A rover's equipment case, 606 wide and 261 high inside, needs a partition between batteries and motor drives. It keeps the case square and supports the seam between two lids. No unit hangs on it.

Measure forward from the partition's rear face, sideways from the middle, and up from mid-height. The panels are 2 thick, and M3 screws come through them from outside:
- lids: 14 and 30 forward, at 0, ±130 and ±260 sideways; the seam lies between, at 22
- floor: 24 forward, at 0 and ±200 sideways
- side walls: 24 forward, at heights 0 and ±105

Edge rails fill 20 mm each way from the case's inner corners. Cables cross in two groups, 23 to 262 either side of the middle, from 80 below to 86 above mid-height. Battery fixings begin 49 forward, and a relay stands 14 behind. Indoor use, some dust. Two are needed a year.

Screws arrive from four sides, so the sheet needs a flange on each. It is 2 mm 5052-H32, cut flat on the laser with all holes and folded four times at an inside radius of 2. At two a year that needs no tooling.

The flanges point forward and are 38 deep. That takes the lid row at 30 with 6 mm of metal beyond its hole, and stays 11 short of the battery fixings. Behind the web nothing projects.

A 2 mm sheet is thin for an M3 thread that is undone often, so each screw gets a self-clinching nut. An M3 nut's shank can measure 4.22 and would not enter a 4.2 hole, so the holes are drawn 4.29 and must be cut 4.25 to 4.33.

Notched corners let the rails through. Each notch is 20.5 tall: 20 is just what the rails fill, and would leave the side flanges no play between them. That makes these flanges 220 long, with the middles of their end holes 5 from the edge, which is enough for the nuts. Two windows, 250 × 190 with 25 mm corners, pass both groups of cables. They leave a 40 mm post in the middle, which props the top flange 20 behind the lids' seam, and a frame of 33 to 35.5 mm round the edge, 29.5 at the notches, which the flanges stiffen. A cable passes within 2 of the rounded corner at the post's foot, and a sharp edge could chafe it, so the windows' edges are broken by 0.3 on both faces before the sheet is folded.

CAD program (build123d, mm):

```python
"""Rear bulkhead. The web's rear face lies on z = 0; z runs forward and y up."""

import math
from build123d import *

DOWN = (Align.CENTER, Align.CENTER, Align.MAX)


class Round(float):
    """A corner radius in a profile, where a plain number is a chamfer."""


def both(values):
    return sorted({s * v for v in values for s in (-1, 1)})


def corners(profile):
    """A closed profile's points with chamfers and radii worked in; an arc's end carries its signed radius."""
    out = []
    for before, here, after in zip(profile[-1:] + profile[:-1], profile, profile[1:] + profile[:1]):
        if len(here) == 2:
            out.append(here)
            continue
        p, size = Vector(*here[:2]), here[2]
        a, b = (Vector(*before[:2]) - p).normalized(), (Vector(*after[:2]) - p).normalized()
        rounded = isinstance(size, Round)
        back = size / math.tan(math.radians(a.get_angle(b)) / 2) if rounded else size
        start, end = tuple(p + a * back)[:2], tuple(p + b * back)[:2]
        out += [start, (*end, math.copysign(size, a.cross(b).Z)) if rounded else end]
    return out


def section(profile, plane=Plane.XZ):
    """The face inside a profile."""
    points = corners(profile)
    with BuildSketch(plane) as face:
        with BuildLine():
            for a, b in zip(points, points[1:] + points[:1]):
                RadiusArc(a[:2], b[:2], b[2]) if len(b) == 3 else Line(a[:2], b)
        make_face()
    return face.sketch


def drill(plane, points, d, depth):
    """Holes into the face that the plane lies on."""
    with Locations(*[plane.location * Pos(*p) for p in points]):
        Cylinder(d / 2, depth, align=DOWN, mode=Mode.SUBTRACT)


def channel(width, leg, t, r):
    """The section of a bent channel: its back lies on v = 0, its legs rise."""
    w = width / 2
    return [(-w, leg), (-w, 0, Round(r + t)), (w, 0, Round(r + t)), (w, leg), (w - t, leg), (w - t, t, Round(r)), (t - w, t, Round(r)), (t - w, leg)]


CASE_W = 610
CASE_H = 265
SKIN = 2
BULKHEAD_LEG = 38
BULKHEAD_SCREW = 24
BULKHEAD_NOTCH, BULKHEAD_SIDE_Z, BULKHEAD_TOP_X, BULKHEAD_FLOOR_X = 23, both((0, 105)), both((0, 130, 260)), both((0, 200))
LID_SEAM, SEAM_ROW = 22, 8  # from the back of a web; from a seam to its screws
WINDOW, WINDOW_X = (250, 190, 25), 145
EDGE_BREAK = 0.3  # on the windows' edges, which cables pass
INNER_W, INNER_H = CASE_W - 2 * SKIN, CASE_H - 2 * SKIN
BULKHEAD_FLANGES = (CASE_W - 2 * BULKHEAD_NOTCH, CASE_H - 2 * BULKHEAD_NOTCH + 1)  # lengths of the top and the side flanges; the side ones clear the rails by 0.5 at each end
CLINCH_HOLE = 4.29  # M3 self-clinching nut: 4.25 to 4.33
REAR_TOP_HOLES = {CLINCH_HOLE: [(x, LID_SEAM + s * SEAM_ROW) for x in BULKHEAD_TOP_X for s in (-1, 1)]}
top_holes = REAR_TOP_HOLES

with BuildPart() as sheet:
    extrude(section(channel(INNER_H, BULKHEAD_LEG, SKIN, SKIN), Plane.YZ), BULKHEAD_FLANGES[0] / 2, both=True)
    extrude(section(channel(INNER_W, BULKHEAD_LEG, SKIN, SKIN), Plane.XZ), BULKHEAD_FLANGES[1] / 2, both=True)
    with BuildSketch():
        with Locations(*[(x, 0) for x in both([WINDOW_X])]):
            RectangleRounded(*WINDOW)
    extrude(amount=SKIN, mode=Mode.SUBTRACT)
    chamfer([edge for face in sheet.faces().filter_by(Plane.XY) for wire in face.inner_wires() for edge in wire.edges()], EDGE_BREAK)
    for d, points in top_holes.items():
        drill(Plane.XZ.offset(SKIN - INNER_H / 2), points, d, SKIN)
    drill(Plane.XZ.offset(INNER_H / 2), [(x, BULKHEAD_SCREW) for x in BULKHEAD_FLOOR_X], CLINCH_HOLE, SKIN)
    for x in (INNER_W / 2, SKIN - INNER_W / 2):
        drill(Plane.YZ.offset(x), [(y, BULKHEAD_SCREW) for y in BULKHEAD_SIDE_Z], CLINCH_HOLE, SKIN)

result = sheet.part
```
